We need the middle gear of a two-stage drive that turns a vacuum robot's main brush at 1,200 rpm. Axial positions are from the motor's mounting face.

1. It turns on a fixed 2 mm steel pin between thrust faces at 2.85 and 12.65 mm.
2. The motor pinion is acetal, 12 teeth, module 0.5, profile shift +0.35. It is 18 mm away and spans 7.6 to 12.6 mm.
3. The brush's gear is acetal, 30 teeth, module 0.8, unshifted. It is 20 mm away and spans 3 to 8 mm.
4. The total reduction is 7.5:1.
5. Brush torque is 0.05 N m, and 0.15 N m at a jam.
6. The case leaves a radius of 16.1 mm round the pin.
7. It runs greased in a closed case; 50,000 a year.

The centres and the ratio settle the teeth. At 18 mm and module 0.5 the large wheel has 60, and at 20 mm and module 0.8 the pinion has 20. That gives 60/12 × 30/20 = 7.5. The large wheel is shifted by −0.35 to match the motor pinion. Twenty teeth need no shift, because they are not undercut.

At a jam the brush gear's 12 mm pitch radius sees 0.15/0.012 = 12.5 N. Over a 5 mm face that is about 10 MPa at the pinion's root.

Both partners are acetal, so this gear is PA6, since unlike plastics wear each other less. It is moulded in one piece with a 2.1 mm bore. The large wheel is thinned to a 2 mm web and the pinion is cored from its end. Walls stay near 2 mm, and the teeth shrink evenly and stay round.

The part in FreeCAD (millimetres):

```python
"""Brush cluster gear."""

import math
import FreeCAD as App
import Part
from FreeCAD import Vector

PINION, SHIFT = 12, 0.35
LOW_GEAR, HIGH_GEAR = (3, 8), (8.5, 12.5)
BRUSH_STAGES = [(0.5, PINION, 60), (0.8, 20, 30)]


def polar(r, angle):
    return Vector(r * math.cos(math.radians(angle)), r * math.sin(math.radians(angle)), 0)


def pad(face, z0, z1):
    """Extrudes a face from z0 to z1."""
    return face.translated(Vector(0, 0, z0)).extrude(Vector(0, 0, z1 - z0))


def gear(module, teeth, shift=0.0, phase=0.0):
    """Involute spur teeth of 20 degrees, thinned by 0.1 module for backlash; phase is in pitches."""
    pressure, pitch = math.radians(20), module * teeth / 2
    base, tip, root = pitch * math.cos(pressure), pitch + module * (0.95 + shift), pitch - module * (1.25 - shift)

    def involute(r):
        a = math.acos(min(base / r, 1))
        return math.tan(a) - a

    def half(r):
        return math.degrees((math.pi / 2 - 0.1 + 2 * shift * math.tan(pressure)) / teeth + involute(pitch) - involute(r))

    start, edges = max(base, root), []
    radii = (start, (start + tip) / 2, tip)
    for k in range(teeth):
        at = 360 * (k + phase) / teeth
        up, down = [[polar(r, at + s * half(r)) for r in radii] for s in (-1, 1)]
        feet = polar(root, at + half(start)), polar(root, at + 360 / teeth - half(start))
        edges += [Part.Arc(*up).toShape(), Part.LineSegment(up[2], down[2]).toShape(), Part.Arc(*down[::-1]).toShape()]
        if start > root:
            edges.append(Part.LineSegment(down[0], feet[0]).toShape())
        edges.append(Part.LineSegment(*feet).toShape())
        if start > root:
            edges.append(Part.LineSegment(feet[1], polar(start, at + 360 / teeth - half(start))).toShape())
    return Part.Face(Part.Wire(edges))


def web(r_hub, r_rim, z0, z1):
    """Thins a wheel between hub and rim, from z0 to z1."""
    base, axis, depth = Vector(0, 0, z0), Vector(0, 0, 1 if z1 > z0 else -1), abs(z1 - z0)
    rim = Part.makeCone(r_rim, r_rim - 0.1, depth, base, axis)
    hub = Part.makeCone(r_hub, r_hub + 0.1, depth, base, axis)
    return rim.cut(hub)


(m1, _, z1), (m2, z2, _) = BRUSH_STAGES
part = pad(gear(m1, z1, -SHIFT, 0.5), *HIGH_GEAR)
part = part.fuse(pad(gear(m2, z2), LOW_GEAR[0], HIGH_GEAR[0])).removeSplitter()
part = part.cut(web(3, m1 * z1 / 2 - 2.4, HIGH_GEAR[1], HIGH_GEAR[0] + 2))
part = part.cut(web(2.9, m2 * z2 / 2 - 2.6, LOW_GEAR[0], HIGH_GEAR[0]))
part = part.cut(Part.makeCylinder(2.1 / 2, 14))

result = part.removeSplitter()
Part.show(result)
```
